This folding tool drives larger slotted screws and lifts crown caps. It is the middle one of three side by side in a multi-tool's tail. Datum: pivot, x along the opened tool, back toward -y.

- Runs on a 5.95 mm barrel between two fixed separators, 2.43 mm apart.
- Its back spring bears along y = -4.7, ends at x = 3.5 with a height of 1.4 mm, and may be lifted 0.5 mm more.
- Held open, and held shut after 165°. The neighbours turn 4 to 5° further, so this tool's back stands above theirs when shut.
- A nail must catch it from one side, about 20 mm from the pivot.
- Driver tip 1.0 mm thick to ISO 2380, reaching 31 mm or more from the pivot, and 40 at most.
- Must resist sweat and drink; 60,000 a year.

Both jobs share one blank of 420 stainless strip, hardened and ground to 2.4 mm. The driver takes the end and the cap lifter the belly side, away from the spring.

The tip lies 34.7 mm from the pivot and is 4.3 mm wide. From x = 28.5 both faces taper to 1.0 mm. Behind it a hollow opens between a front lip at x = 28 and a hook whose point lies at x = 18, a mouth of about 10 mm. The lip rests on the cap while the hook pulls its rim; this must be tried on real caps.

The tang is a cam of 5.2 mm radius with flats at 4.7 mm, 165° apart, so it lifts the spring by the 0.5 mm allowed. A shoulder at x = 3.5 bears on the spring's end. One nail nick, 0.8 mm deep, is enough, since the nail comes from one side only.

CAD program (CadQuery, mm):

```python
"""Wide driver."""

from math import cos, radians, sin, tan
import cadquery as cq

TOOL_T = 2.4
BORE = 6
TOOL_OPEN = 5
TOOL_SHUT = {"Narrow driver": 175, "Wide driver": 170, "Can opener": 174}  # the middle one shows its nick over its neighbour
TOOL_SPINE, CAM_R, CAM_FLAT, SHOULDER_X, KICK_X = -6.2, 5.2, 4.7, 3.5, 9  # tangs
WIDE = [(26.7, TOOL_SPINE, 10), (34.7, -4.1), (34.7, 0.2, 0.5), (28.4, 2.8, 2), (20.6, -2, 5), (14.8, -1, 3), (14.6, 5, 2), (18.4, 5.4, 0.4), (16.8, 7.6, 2)]
TIPS = {"Can opener": (28.5, 0.5), "Narrow driver": (29, 0.6), "Wide driver": (28.5, 1)}  # where the grind starts, and the tip's thickness to ISO 2380
NICK_L, NICK_DEPTH, NICK_Y, NICK_SLOPE = 13, 0.8, -5.2, 30
NICK_X = {"Can opener": 18.6, "Narrow driver": 21.6, "Wide driver": 20.5}
NICK_SIDES = {"Can opener": [1], "Narrow driver": [1, -1], "Wide driver": [-1]}
NICK_R = (NICK_L**2 / 4 + NICK_DEPTH**2) / (2 * NICK_DEPTH)


def turned(point, angle):
    (x, y), a = point, radians(angle)
    return (x * cos(a) - y * sin(a), x * sin(a) + y * cos(a))


def shape(corners):
    """A plate with straight sides through corners, each rounded by its own radius."""
    plate = cq.Workplane("XY", origin=(0, 0, -TOOL_T / 2)).polyline([c[:2] for c in corners]).close().extrude(TOOL_T)
    for x, y, *radius in corners:
        if radius:
            plate = plate.edges("|Z").edges(cq.selectors.NearestToPointSelector((x, y, 0))).fillet(radius[0])
    return plate


def tool_blank(name, corners):
    """A tool on its tang: a cam with flats for open and shut, and a shoulder for the spring's end."""
    swing = TOOL_SHUT[name] - TOOL_OPEN
    cam = cq.Workplane("XY", origin=(0, 0, -TOOL_T / 2)).circle(CAM_R).extrude(TOOL_T)
    for angle in (0, swing):
        flat = cq.Workplane("XY").box(2 * CAM_R, 2, 2 * TOOL_T).translate((0, -CAM_FLAT - 1, 0))
        cam = cam.cut(flat.rotate((0, 0, 0), (0, 0, 1), -angle))
    shut_flat = [turned((x, -CAM_FLAT), -swing) for x in (-KICK_X, 0)]
    return cam.union(shape([(0, -CAM_FLAT), (SHOULDER_X, -CAM_FLAT), (SHOULDER_X, TOOL_SPINE), *corners, *shut_flat]))


name = "Wide driver"
corners = WIDE
tip_sides = [1, -1]

half = TOOL_T / 2
start, thickness = TIPS[name]
tip_slope = (TOOL_T - thickness) / len(tip_sides) / (max(c[0] for c in corners) - start)

tool = tool_blank(name, corners)
tool = tool.cut(cq.Workplane("XY", origin=(0, 0, -TOOL_T)).circle(BORE / 2).extrude(2 * TOOL_T))

for side in tip_sides:
    grind = (
        cq.Workplane("XZ", origin=(0, 4, 0))
        .polyline([
            (start - 0.5, side * (half + 0.5 * tip_slope)),
            (start + 8, side * (half - 8 * tip_slope)),
            (start + 8, side * (half + 3)),
            (start - 0.5, side * (half + 3)),
        ])
        .close()
        .extrude(12)
    )
    tool = tool.cut(grind)

for side in NICK_SIDES[name]:
    nick = cq.Solid.makeCone(
        NICK_R,
        NICK_R - 2 * NICK_DEPTH,
        2 * NICK_DEPTH / tan(radians(NICK_SLOPE)),
        pnt=cq.Vector(NICK_X[name], NICK_Y, side * (half + NICK_R - NICK_DEPTH)),
        dir=cq.Vector(0, 1, 0),
    )
    tool = tool.cut(cq.Workplane(obj=nick))

result = tool
```
